Seven lines rise through the hollow axis of a robot's turret, and dust and splash must not follow them down into the base. Please close the opening round the lines.

The turret has a groove 104 mm in diameter and 8 mm high, open to 100 mm above and 94 mm below. A fixed tube with an 80 mm bore ends 1 mm under it. The piece turns with the turret, and so do the lines at this height.

Lines, as diameter at (x, y) from the axis, in mm: 28 at (3, 3); 14 at (-7, 26); 14 at (12, 26); 15 at (-18, -17); 7 at (-21, 10); 18 at (4, -24); 7 at (-30, -3). They arrive as a finished harness with contact modules 34 mm wide. Some grease may be about. 300 robots a year.

A flat rubber disc does this without a mould: at 300 a year it is cut by water jet from 8 mm NBR sheet, which stands up to grease. A laser would char rubber this thick and give off toxic fumes.

The disc is 106 mm across, 2 more than the groove, so it is squeezed in and turns with the turret. Each of the seven holes is 1 mm smaller than its line and grips it. The thinnest web between holes is 4.7 mm, beside the 28 mm line.

The contact modules can't pass holes of 6 to 27 mm. The disc is therefore cut whole, and the fitter slits it to each hole, lays it round the harness and closes the slits with sealant. All lines stay within the tube's 80 mm bore, so none rubs on its edge as the turret turns.

CAD program (CadQuery, mm):

```python
"""Grommet."""

import cadquery as cq

GROMMET = (104, 8)

LANES, GROMMET_GRIP = [(3, 3), (-7, 26), (12, 26), (-18, -17), (-21, 10), (4, -24), (-30, -3)], 1
TRUNKS = (28, 14, 14)
MOTOR_LEADS = (15, 7, 18, 7)
thickness = GROMMET[1]
holes = [(lane, d - GROMMET_GRIP) for lane, d in zip(LANES, TRUNKS + MOTOR_LEADS)]

plate = cq.Workplane("XY").circle((GROMMET[0] + 2 * GROMMET_GRIP) / 2).extrude(thickness)
for lane, d in holes:
    plate = plate.faces(">Z").workplane(origin=(0, 0, 0)).pushPoints([lane]).hole(d)

result = plate
```
